- Closes the left end of a sheet housing with four cooling fans and fixes it to a cabinet's flat front.
- Datum: the cabinet's front face and the housing's lower edge.
- The housing's section is 110 mm high. It stands out 99 mm at the bottom and 30 mm at the top, with a straight sloping face between. Its 1.2 mm sheet is welded to this part.
- The cabinet's front has two 4.5 mm holes, 17 and 65 mm above the lower edge and 13 mm inboard of the housing's outer end. Screws come from inside the cabinet.
- A bow handle with M4 threads 32 mm apart goes on the outside.
- The housing weighs about 2 kg with its fans.
- One per machine, so 200 a year; an operator stands in front of it.

The side follows the housing's section, so its sloping edge meets the fan sheet and can be welded all along. The two outer corners are rounded by 2.4 mm, the outside radius of a bend in 1.2 mm sheet.

A 22 mm flange, turned inward, lies flat on the cabinet. Two 3.3 mm pilot holes in it take 4.2 mm tapping screws from inside the cabinet. No screw shows, and no nut has to be held inside the housing. Two such screws are ample for half of a 2 kg housing.

The bow is screwed on from inside through two 4.5 mm holes, set parallel to the sloping face.

The part is 1.21 mm DC01 steel like the fan sheet, so the two weld evenly. It is laser-cut, bent once and powder coated after welding.

CAD program (CadQuery, mm):

```python
"""Left housing end.

The cabinet's front face is y = 0, and the housing stands out towards -y.
z counts from the floor: the housing's lower edge lies at z = 444.75.
x counts from the machine's middle: the housing's outer end lies at x = -419.
"""

import math

import cadquery as cq

LIGHT = 1.21
PLATE = 3.04
PILOT = 3.3
M4_CLEAR = 4.5
SIDES = (-1, 1)  # left, right
SIDE = 490
HOUSING_W, HOUSING_KNEE, HOUSING_SLOPE, HOUSING_FACE = 838, cq.Vector(-30, 555), 32, 130
HOUSING_SCREWS = [(HOUSING_W / 2 - 13, z) for z in (462, 510)]
BOW_AT, BOW_PITCH = cq.Vector(-58, 466), 32


def polar(length, angle):
    a = math.radians(angle)
    return cq.Vector(length * math.cos(a), length * math.sin(a))


HOUSING_FOOT = HOUSING_KNEE + polar(HOUSING_FACE, 270 - HOUSING_SLOPE)
BOW_SCREWS = [BOW_AT + polar(s * BOW_PITCH / 2, 90 - HOUSING_SLOPE) for s in SIDES]


def holes(plane, d, points, depth=2 * PLATE):
    """Cutters for round holes, centred in depth on the plane."""
    return cq.Workplane(plane).pushPoints(points).circle(d / 2).extrude(depth / 2, both=True)


s = -1

half, low, high = HOUSING_W / 2, HOUSING_FOOT.y, HOUSING_KNEE.y
wall, mid = s * half, (low + high) / 2

# Bent sheet: the inside radius is LIGHT
sheet = (
    cq.Workplane("XY", origin=(0, 0, low))
    .polyline([
        (wall + 22, 0),
        (wall, 0),
        (wall, HOUSING_FOOT.x),
        (wall + LIGHT, HOUSING_FOOT.x),
        (wall + LIGHT, -LIGHT),
        (wall + 22, -LIGHT),
    ])
    .close()
    .extrude(high - low)
    .edges("|Z")
    .edges(cq.selectors.NearestToPointSelector((wall + LIGHT, -LIGHT, mid)))
    .fillet(LIGHT)
    .edges("|Z")
    .edges(cq.selectors.NearestToPointSelector((wall, 0, mid)))
    .fillet(2 * LIGHT)
)

outline = (
    cq.Workplane("YZ")
    .polyline([(0, low), (0, high), HOUSING_KNEE, HOUSING_FOOT])
    .close()
    .extrude(s * SIDE)
    .edges("|X and (not >Y)")
    .fillet(2 * LIGHT)
)

result = (
    sheet.intersect(outline)
    .cut(holes(cq.Plane.named("XZ"), PILOT, [(s * x, z) for x, z in HOUSING_SCREWS]))
    .cut(holes(cq.Plane.named("YZ", origin=(wall, 0, 0)), M4_CLEAR, BOW_SCREWS))
)
```
